- Closes the rear of a tilting camera case in a robot's nose.
- Datum: the case's rear face; x across, y up, centred on the case. The tilt axis lies 7 mm in front of it, along x.
- Case: 32 × 36 mm with corners of 3 mm. M2 threads at (±13.4, ±15.2), for screws with heads 4 mm across and 1.6 mm high.
- Open pocket in that face: 23.6 mm wide from y −15.6, lower corners 2.6 mm; from y −3.6 it is 24 mm wide and runs on above y 10. Screw heads inside it reach to 1.2 mm below the face.
- The head tilts from 0 to 72°; a fixed wall stands 21.5 mm behind the tilt axis.
- Spray and grit, IP53; sealant is allowed. 150 a year.

The swing limits this plate. With 3 mm of thickness its upper edge is √(10² + 18²) = 20.6 mm from the tilt axis, and the screw heads reach 20.7 mm. The wall is at 21.5 mm. A plate of 4 mm would bring the heads to 21.3 mm, nearly touching.

It is milled from 6061, like a lid: the outline follows the case, and four 2.4 mm holes take the screws. A raised spigot of 23.4 × 18.4 mm enters the pocket with 0.1 mm at its lower edge and at the sides beside it. It keeps the plate from shifting sideways or down while the sealant is wet. It is 1 mm high, which leaves 0.2 mm to the screw heads inside.

The plate is tumbled to break its edges, then anodised black.

CAD program (CadQuery, mm):

```python
"""Camera back."""

import cadquery as cq

CLEAR = {2: 2.4, 2.5: 2.9, 3: 3.4, 4: 4.5}
CASE = (32, 36)
CASE_R = 3
BACK_T = 3
LENS_Y = -6.3
CAMERA_BOARD = (23, 18, 1.2)
CASE_SCREWS = [(x, y) for x in (-13.4, 13.4) for y in (-15.2, 15.2)]
POCKET_R = 2.6


def oblong(width, length, r, height, centre=(0, 0), z=0):
    return (
        cq.Workplane("XY", origin=(*centre, z))
        .box(width, length, height, centered=(True, True, False))
        .edges("|Z")
        .fillet(r)
    )


def case_ledge(height, gap=0):
    return oblong(CAMERA_BOARD[0] + 0.6 - 2 * gap, CAMERA_BOARD[1] + 0.6 - 2 * gap, POCKET_R, height, (0, LENS_Y))


BACK_SPIGOT = 1

result = (
    oblong(*CASE, CASE_R, BACK_T, z=-BACK_T)
    .union(case_ledge(BACK_SPIGOT, 0.1))
    .faces("<Z")
    .workplane(origin=(0, 0, 0))
    .pushPoints(CASE_SCREWS)
    .hole(CLEAR[2])
)
```
